- Front half of a new housing for a stripped cinema camera that flies on a drone.
- Datum: the lens axis where it crosses the seam with the rear half; X forward, Z up.
- Rear half: outline 70 x 64 mm with 10 mm corners, centred 2.5 mm above the axis. M2 screws come from behind at y = ±28.5, z = 28 and -23.
- Lens mount: a 50 mm ring on the axis, flange at x = 45, with a 53 mm collar behind it ending at x = 39.
- Heat sink: 48 mm wide and 42 high, finned back from x = 13. A fan blows through it, and the air must get out.
- Tripod thread, 1/4-20, below at (6, 0).
- A recorder holder is screwed on the roof with M2 at (6, 13) and (6, -7).
- Up to 25 N passes through the housing at full thrust. 100 a year.

The shell wraps a square camera at one end and a round mount at the other. Sintered PA12 does that with a nominal 1.8 mm wall and no mould.

From the seam it keeps the rear half's 70 x 64 mm outline for 11 mm, as far as the heat sink's fins reach. It then draws in to 60 x 59 mm, centred on the lens axis, and ends at x = 41. A 50.6 mm hole there lets the mount ring through, while the collar stays behind the wall.

Where the outline draws in, from x = 11 to 18, a cavity that draws in at the same place leaves the wall too thin. It is then 1.8 mm only square to the lens axis; through the slope it measures 1.5 mm on the roof and sides and 0.8 mm at the upper corners, under the 1 mm that is usual for sintered nylon. So the cavity's taper lies 1.1 mm nearer the seam and runs from x = 9.9 to 16.9. That brings the corners to 1.8 mm and still clears the heat sink.

Screws would strip in thin nylon, so four bosses at the seam and two under the roof have 3 mm holes, 5.5 deep, for heat-set M2 inserts.

Nine slanted slots of 8.5 x 2.8 mm in each side let the fan's air out beside the heat sink. A 6.8 mm hole in the floor clears the tripod screw, which pulls on the camera's own metal thread.

The part in FreeCAD (millimetres):

```python
"""Front shell. The brief's datum, on the lens axis at the seam, lies at (21, 0, 49.5) here."""

import math

import FreeCAD as App
import Part
from FreeCAD import Vector

CORNERS = {"front left": (1, 1), "front right": (1, -1), "rear left": (-1, 1), "rear right": (-1, -1)}
PRINT_GAP = 0.3
TRIPOD_X = 27
CASE_SPLIT = 21
CASE_SHOULDER = 32
CASE_NECK = 39
CASE_FRONT = 62
CASE_W, CASE_H, CASE_R, CASE_Z, CASE_WALL = 70, 64, 10, 52, 1.8
TAPER_LEAD = 1.1  # the cavity draws in this much nearer the seam than the outline, which keeps the wall thick through the slope
CASE_TOP, CASE_SCREWS = CASE_Z + CASE_H / 2, (57, 51)
SNOUT_W, SNOUT_R, LENS_Z = 60, 26, 49.5
PANEL_Y = 3
MOUNT_D = 50
POCKET_SCREWS = [(TRIPOD_X, PANEL_Y + side * 10) for side in (1, -1)]
X_AXIS, DOWN = Vector(1, 0, 0), Vector(0, 0, -1)


def four(x, y):
    return [(a * x, b * y) for a, b in CORNERS.values()]


CASE_HOLES = [(y, CASE_Z + z) for y, z in four(CASE_SCREWS[0] / 2, CASE_SCREWS[1] / 2)]


def case_section(x, inset=0):
    """The housing's outline at x: the box up to the shoulder, the snout from the neck on."""
    width, height, radius, z = (CASE_W, CASE_H, CASE_R, CASE_Z) if x <= CASE_SHOULDER else (SNOUT_W, 2 * (LENS_Z - CASE_Z) + CASE_H, SNOUT_R, LENS_Z)
    r = radius - inset
    arcs = []
    for a, b, start in ((1, 1, 0), (-1, 1, 90), (-1, -1, 180), (1, -1, 270)):
        centre = Vector(x, a * (width / 2 - radius), z + b * (height / 2 - radius))
        angles = [math.radians(start + turn) for turn in (0, 45, 90)]
        arcs.append([centre + Vector(0, r * math.cos(t), r * math.sin(t)) for t in angles])
    edges = []
    for arc, following in zip(arcs, arcs[1:] + arcs[:1]):
        edges.append(Part.Arc(*arc).toShape())
        edges.append(Part.makeLine(arc[2], following[0]))
    return Part.Wire(edges)


def case_body(start, end, inset=0):
    return Part.makeLoft([case_section(x, inset) for x in (start, CASE_SHOULDER, CASE_NECK, end)], True, True)


def slot(length, width, rotation):
    """A slot through the whole case along Y, centred on the origin."""
    c, r, y = (length - width) / 2, width / 2, -CASE_W
    wire = Part.Wire([
        Part.makeLine(Vector(-c, y, -r), Vector(c, y, -r)),
        Part.Arc(Vector(c, y, -r), Vector(c + r, y, 0), Vector(c, y, r)).toShape(),
        Part.makeLine(Vector(c, y, r), Vector(-c, y, r)),
        Part.Arc(Vector(-c, y, r), Vector(-c - r, y, 0), Vector(-c, y, -r)).toShape(),
    ])
    return Part.Face(wire).extrude(Vector(0, 2 * CASE_W, 0)).rotated(Vector(0, 0, 0), Vector(0, -1, 0), rotation)


shell = case_body(CASE_SPLIT, CASE_FRONT)
shell = shell.makeChamfer(1, [e for e in shell.Edges if e.CenterOfMass.x > CASE_FRONT - 0.01])
cavity = case_body(CASE_SPLIT - 1, CASE_FRONT - CASE_WALL + TAPER_LEAD, CASE_WALL)
shell = shell.cut(cavity.translated(Vector(-TAPER_LEAD, 0, 0)))

bosses = [Part.makeCylinder(3.6, 8, Vector(CASE_SPLIT, y, z), X_AXIS) for y, z in CASE_HOLES]
bosses += [Part.makeCylinder(3.5, 5, Vector(x, y, CASE_TOP - 6)) for x, y in POCKET_SCREWS]
shell = shell.multiFuse(bosses).removeSplitter()

# heat-set inserts
cuts = [Part.makeCylinder(1.5, 5.5, Vector(CASE_SPLIT, y, z), X_AXIS) for y, z in CASE_HOLES]
cuts += [Part.makeCylinder(1.5, 5.5, Vector(x, y, CASE_TOP), DOWN) for x, y in POCKET_SCREWS]

cuts.append(Part.makeCylinder(MOUNT_D / 2 + PRINT_GAP, 5, Vector(CASE_FRONT, 0, LENS_Z), Vector(-1, 0, 0)))

# cooling air crosses the heat sink
vent = slot(8.5, 2.8, 20)
cuts += [vent.translated(Vector((CASE_SPLIT + CASE_SHOULDER) / 2, 0, CASE_Z + i * 4.6)) for i in range(-4, 5)]

cuts.append(Part.makeCylinder(3.4, CASE_H, Vector(TRIPOD_X, 0, CASE_Z), DOWN))

for tool in cuts:
    shell = shell.cut(tool)

result = shell
Part.show(result)
```
